Needed: the leg that carries a robot's drive arm on its undercarriage, two per machine, 40 a year. It stands on a level steel foot plate and leans 23 degrees to the rear. The arm's flat underside, 30 mm wide, lies square to the leg, 164 mm up its axis. A 25 mm square cross tube that supports the batteries is welded to its inner face, centred 21.5 mm above the foot plate. The gear case's rear wall is 20 mm ahead of the leg's axis.

One side of the laden machine puts 930 N on it, up to three times that on bumps. The track's pull on the sprocket also bends it sideways with 170 N m. All joints are welded, and the leg gets wet.

I choose 30 × 30 × 2 mm square tube in S355. It matches the arm's width, so the weld runs along both walls, and its front face stays 5 mm off the gear case.

Because the leg leans, its top is 164 × sin 23° = 64 mm behind its foot. A 2,790 N bump then bends it with 179 N m, about 99 MPa at a section modulus of 1,810 mm³. The sideways 170 N m adds 94 MPa and direct compression 13. Together they make about 206 MPa at a corner, so S355 is worth having over mild steel.

It takes two saw cuts: square under the arm, 23 degrees at the foot. It has no holes, and either end closes against its neighbour. The mirrored side uses the same piece.

CAD program (CadQuery, mm):

```python
"""Rear post. It lies along x: its axis meets the foot plate at x = -95.8 and the arm at x = 68; +z is its front face."""

import math
import cadquery as cq

LARGE_SQUARE = (30, 30, 2, 3)
DRIVE_Z = 308
BEAM_TOP = 142
CROSS_Z = BEAM_TOP + LARGE_SQUARE[1] / 2
PAD_T = 5
FOOT_T = 10
DRIVE_TILT = 23
CASE_TOP = 50
LID_T = 10
MOTOR_PLATE_T = 8
ARM_UNDER = CASE_TOP + LID_T + MOTOR_PLATE_T
REAR_POST_Y = 84
sin, cos, tan = (lambda a, f=f: f(math.radians(a)) for f in (math.sin, math.cos, math.tan))


def tube(section, start, end, start_cut=0, end_cut=0):
    """A sawn length along x; the cuts lean by their angles with z."""
    width, height, wall, radius = section
    length = end - start + 2 * height
    stock = cq.Workplane("YZ", origin=(start - height, 0, 0))
    outside = stock.rect(width, height).extrude(length).edges("|X").fillet(radius)
    bore = (
        stock.rect(width - 2 * wall, height - 2 * wall)
        .extrude(length)
        .edges("|X")
        .fillet(radius - wall)
    )
    start_lean = height * tan(start_cut)
    end_lean = height * tan(end_cut)
    sawn = (
        cq.Workplane("XZ")
        .polyline([
            (start - start_lean, -height),
            (end - end_lean, -height),
            (end + end_lean, height),
            (start + start_lean, height),
        ])
        .close()
        .extrude(width, both=True)
    )
    return outside.cut(bore).intersect(sawn)


FOOT_TOP = CROSS_Z + LARGE_SQUARE[1] / 2 + PAD_T + FOOT_T
REAR_POST = ((FOOT_TOP - DRIVE_Z + REAR_POST_Y * sin(DRIVE_TILT)) / cos(DRIVE_TILT), ARM_UNDER)

result = tube(LARGE_SQUARE, *REAR_POST, start_cut=-DRIVE_TILT)
```
